One shaft carries everything that turns in a robot servomotor; 6,000 a year. Stations in mm from the mounting face, plus toward the robot.

- Reducer hub DIN 5480 N 32 × 0.8 × 38 × 9H, toothed +12 to +50, open to +60; fitting tool M8 in the end.
- Front bearing, bore 40: −13 to −31.
- Rotor core with end plates, bore 45, shrunk on: −36.5 to −146.5; key 14 × 9 × 100; M42 × 1.5 nut behind.
- Brake hub, bore 35: from −161.5 to −209.5; key 10 × 8 × 28 centred at −180.
- Rear bearing, bore 30: −210 to −226, with a 0.5 mm shim on each side and a circlip behind.
- Resolver, bore 12.7: −230 to −245; key 4 × 4 × 8; M12 × 1 nut.

Peak torque at the hub is 108 Nm, reversing; the brake holds 60 Nm. Only the front bearing goes on from the front.

Reversing torque on small teeth asks for a steel that hardens: 42CrMo4, turned from quenched and tempered bar. The spline is hobbed and induction hardened; its flanks, tips and the bearing seats are then ground.

Diameters step down to the rear, 45.05, 42, 35.04, 30.01 and 12.66 mm, so each part slides over the seats behind it. A 50 mm collar separates front bearing and core, and gives both a shoulder. The core seat is 0.05 mm over its bore for the shrink fit.

The teeth have the standard's 30° flanks, thinned 0.05 mm for play. Roots of 29.44 mm leave the grinding wheel room. Behind them the neck drops to 28.8 mm so the hob can run out. That is the weakest section under output torque: 16 × 108,000 / (π × 28.8³) = 23 MPa. A cone then leads up to the bearing seat. Ground shoulders have relief grooves 0.2 mm deep.

The part in CadQuery (millimetres):

```python
"""Shaft."""

import math
import cadquery as cq

FRONT_LEN = 39
STACK_LEN = 105
REAR_Z, STACK_MIDDLE = -FRONT_LEN - STACK_LEN, -FRONT_LEN - STACK_LEN / 2
EDGE = 0.5
FRONT_BEARING = (40, 80, 18, 51, 64, 11)  # 6208-2RS; its outer ring floats in a bore that runs right through, behind a wave spring
REAR_BEARING = (30, 62, 16, 40, 53, 9.5)  # 6206-2RS, locates the shaft: the brake's field clamps its outer ring
FRONT_BEARING_Z = -13
COLLAR_Z = FRONT_BEARING_Z - FRONT_BEARING[2]
BRAKE_SEAT_Z = -64
RESOLVER_SEAT_Z = -99
SHEET = 0.5
CORE_BORE = 45
SHRINK = 0.05
PACKS, PACK_SHEETS = 4, 52
PACK_LEN = PACK_SHEETS * SHEET
CORE_LEN = PACKS * PACK_LEN
KEY_TIGHT = 0.03  # P9
CORE_KEY, CORE_KEY_DEEP = (100, 14, 9), 5.5  # DIN 6885 A
CORE_THREAD = 42
PLATE_T = 3
BRAKE_LEN = 46.5
BRAKE_PILOT = 2
BRAKE_BORE = 35
BRAKE_Z = REAR_Z + BRAKE_SEAT_Z  # back of the brake's fixed part, on the motor's housing; BRAKE_SEAT_Z counts from REAR_Z
BRAKE_HUB_Z = BRAKE_Z + BRAKE_LEN
BRAKE_KEY, BRAKE_KEY_DEEP, BRAKE_KEY_Z = (28, 10, 8), 5, -180  # DIN 6885 A
REAR_BEARING_Z = BRAKE_Z - BRAKE_PILOT
BEARING_BACK_Z = REAR_BEARING_Z - REAR_BEARING[2]
SHIM = (42, REAR_BEARING[0] + 0.1, 0.5)  # DIN 988, one each side of the inner ring; they are chosen to set the air gap, and always make 1.0 together
REAR_CLIP, REAR_CLIP_Z, REAR_CLIP_GROOVE_W = (28.6, 1.5, 3.5), BEARING_BACK_Z - SHIM[2], 1.6  # DIN 471, 30: groove, thickness, width
RESOLVER_LEN = 15
RESOLVER_FLANGE_T = 2
RESOLVER_BORE = 12.7
RESOLVER_Z = REAR_Z + RESOLVER_SEAT_Z - RESOLVER_FLANGE_T
RESOLVER_KEY, RESOLVER_KEY_DEEP, RESOLVER_KEY_Z = (8, 4, 4), 2.5, RESOLVER_Z + 9  # DIN 6885 A
TIP_Z, TIP_FACE_D, TIP_CHAMFER = 51.5, 28.6, 1.5
SPLINE_SIZE, MODULE, TEETH, SPLINE_Z = 32, 0.8, 38, 10
SPLINE_D = SPLINE_SIZE - 0.2 * MODULE
PRESSURE_ANGLE, SHIFT, SPLINE_PLAY = 30, 0.45, 0.05  # the standard's profile; the fit 8f takes the play off the tooth
SPLINE_ROOT_D = SPLINE_D - 3 * MODULE  # deeper than the standard's 30.16, as a relief for the wheel that grinds the flanks
WAIST_D, WAIST_RAMP, NECK_R = 28.8, 1.5, 25  # the neck dips under the roots, to let the hob run out
CONE_Z = (1.5, -4)  # from the neck up to the bearing's seat
NECK_ANGLE = math.degrees(math.asin((SPLINE_Z - CONE_Z[0]) / NECK_R))
CONE_D = WAIST_D + 2 * NECK_R * (1 - math.cos(math.radians(NECK_ANGLE)))
CENTRE_D, CENTRE_SINK, CENTRE_THREAD, CENTRE_DRILL = 8, 14, 19, 25
FRONT_SEAT, REAR_SEAT = FRONT_BEARING[0] + 0.01, REAR_BEARING[0] + 0.01  # k5
CORE_SEAT, BRAKE_SEAT, TAIL_SEAT = CORE_BORE + SHRINK, BRAKE_BORE + 0.04, RESOLVER_BORE - 0.04
RELIEF_W, RELIEF_DEEP = 1.1, 0.2  # at the ground shoulders
COLLAR_D = 50
CORE_Z, CORE_NUT_Z = (STACK_MIDDLE + side * (CORE_LEN / 2 + PLATE_T) for side in (1, -1))
SEAT_END_Z, SEAT_LEAD_IN, CORE_RELIEF_D, CORE_RELIEF_W = CORE_NUT_Z + 1, (1, 0.4), 39.7, 3  # the seat ends inside the rear plate, so the nut never meets it
KEYS = [(CORE_KEY, CORE_BORE / 2 - CORE_KEY_DEEP, STACK_MIDDLE), (BRAKE_KEY, BRAKE_BORE / 2 - BRAKE_KEY_DEEP, BRAKE_KEY_Z),
        (RESOLVER_KEY, RESOLVER_BORE / 2 - RESOLVER_KEY_DEEP, RESOLVER_KEY_Z)]  # size, floor, station
STEP_Z, TAIL_Z, THREAD_Z, END_Z = REAR_BEARING_Z + 1.7, RESOLVER_Z + RESOLVER_LEN, RESOLVER_Z + 0.5, -253
TAIL_THREAD = 12
TAIL_RELIEF_D = 10.4
TAIL_RELIEF_W = 2.5
TAIL_CENTRE_D = 5
TAIL_FILLET = 0.4


def polar(r, angle):
    return r * math.cos(math.radians(angle)), r * math.sin(math.radians(angle))


def slope(length, angle):
    return length * math.tan(math.radians(angle))


def spline_flank(r):
    """The angle from the middle of a gap to its involute flank, at this radius."""
    pitch_d, angle = MODULE * TEETH, math.radians(PRESSURE_ANGLE)
    involute = lambda a: math.tan(a) - a
    gap = MODULE * (math.pi / 2 - 2 * SHIFT * math.tan(angle)) + SPLINE_PLAY
    return math.degrees(gap / pitch_d + involute(math.acos(pitch_d / 2 * math.cos(angle) / r)) - involute(angle))


def spline_gap():
    """One gap of the involute spline, along +x."""
    radii = (SPLINE_ROOT_D / 2, (SPLINE_ROOT_D + SPLINE_SIZE) / 4, SPLINE_SIZE / 2)
    left, right = ([polar(r, side * spline_flank(r)) for r in radii] for side in (1, -1))
    return (
        cq.Workplane("XY", origin=(0, 0, SPLINE_Z))
        .moveTo(*left[0])
        .threePointArc(left[1], left[2])
        .lineTo(*right[2])
        .threePointArc(right[1], right[0])
        .close()
        .extrude(TIP_Z - SPLINE_Z)
    )


def key_plane(floor, z):
    """The floor of a keyway: x along the shaft."""
    return cq.Plane((0, floor, z), (0, 0, 1), (0, 1, 0))


front, core, brake, rear, tail = (d / 2 for d in (FRONT_SEAT, CORE_SEAT, BRAKE_SEAT, REAR_SEAT, TAIL_SEAT))
groove = lambda rim, floor, z, width: [(rim, z), (floor, z), (floor, z - width), (rim, z - width)]
relief = lambda seat, z: groove(seat, seat - RELIEF_DEEP, z, RELIEF_W)
nut = CORE_THREAD / 2
neck_x, neck_z = polar(NECK_R, NECK_ANGLE / 2)

shaft = (
    cq.Workplane("XZ")
    .polyline([
        (0, TIP_Z), (TIP_FACE_D / 2, TIP_Z), (SPLINE_D / 2, TIP_Z - TIP_CHAMFER),
        (SPLINE_D / 2, SPLINE_Z + WAIST_RAMP), (WAIST_D / 2, SPLINE_Z),
    ])
    .threePointArc((WAIST_D / 2 + NECK_R - neck_x, SPLINE_Z - neck_z), (CONE_D / 2, CONE_Z[0]))
    .polyline([
        (front, CONE_Z[1]),
        *relief(front, COLLAR_Z + RELIEF_W)[:-1], (COLLAR_D / 2 - EDGE, COLLAR_Z), (COLLAR_D / 2, COLLAR_Z - EDGE), (COLLAR_D / 2, CORE_Z),
        *relief(core, CORE_Z)[1:], (core, SEAT_END_Z + SEAT_LEAD_IN[0]), (core - SEAT_LEAD_IN[1], SEAT_END_Z),
        *groove(nut, CORE_RELIEF_D / 2, SEAT_END_Z, CORE_RELIEF_W)[1:], (nut, BRAKE_HUB_Z + 1), (nut - 1, BRAKE_HUB_Z),
        *relief(brake, BRAKE_HUB_Z)[1:], (brake, STEP_Z + EDGE), (brake - EDGE, STEP_Z),
        *relief(rear, STEP_Z)[1:], *groove(rear, REAR_CLIP[0] / 2, REAR_CLIP_Z, REAR_CLIP_GROOVE_W),
        (rear, TAIL_Z + EDGE), (rear - EDGE, TAIL_Z),
    ], includeCurrent=True)
    .lineTo(tail + TAIL_FILLET, TAIL_Z)
    .tangentArcPoint((-TAIL_FILLET, -TAIL_FILLET))
    .polyline([
        *groove(tail, TAIL_RELIEF_D / 2, THREAD_Z + TAIL_RELIEF_W, TAIL_RELIEF_W)[:-1],
        (TAIL_THREAD / 2, THREAD_Z), (TAIL_THREAD / 2, END_Z + 0.8), (TAIL_THREAD / 2 - 0.8, END_Z),
        (TAIL_CENTRE_D / 2, END_Z), (0, END_Z + slope(TAIL_CENTRE_D / 2, 60)),
    ], includeCurrent=True)
    .close()
    .revolve(360, (0, 0, 0), (0, 1, 0))
)

gap = spline_gap().val()
shaft = shaft.cut(cq.Workplane("XY").polarArray(0, 180 / TEETH, 360, TEETH).eachpoint(lambda loc: gap.moved(loc)))

sink = slope((CENTRE_SINK - CENTRE_D) / 2, 60)
centre_core = round(CENTRE_D - 1.25 + 0.01, 1) / 2
centre = (
    cq.Workplane("XZ")
    .polyline([
        (0, TIP_Z), (CENTRE_SINK / 2, TIP_Z), (CENTRE_D / 2, TIP_Z - sink),
        (CENTRE_D / 2, TIP_Z - CENTRE_THREAD), (centre_core, TIP_Z - CENTRE_THREAD),
        (centre_core, TIP_Z - CENTRE_DRILL), (0, TIP_Z - CENTRE_DRILL - slope(centre_core, 20)),
    ])
    .close()
    .revolve(360, (0, 0, 0), (0, 1, 0))
)
shaft = shaft.cut(centre)

for (length, width, height), floor, z in KEYS:
    shaft = shaft.cut(cq.Workplane(key_plane(floor, z)).slot2D(length + 0.2, width - KEY_TIGHT).extrude(height))

result = shaft
```
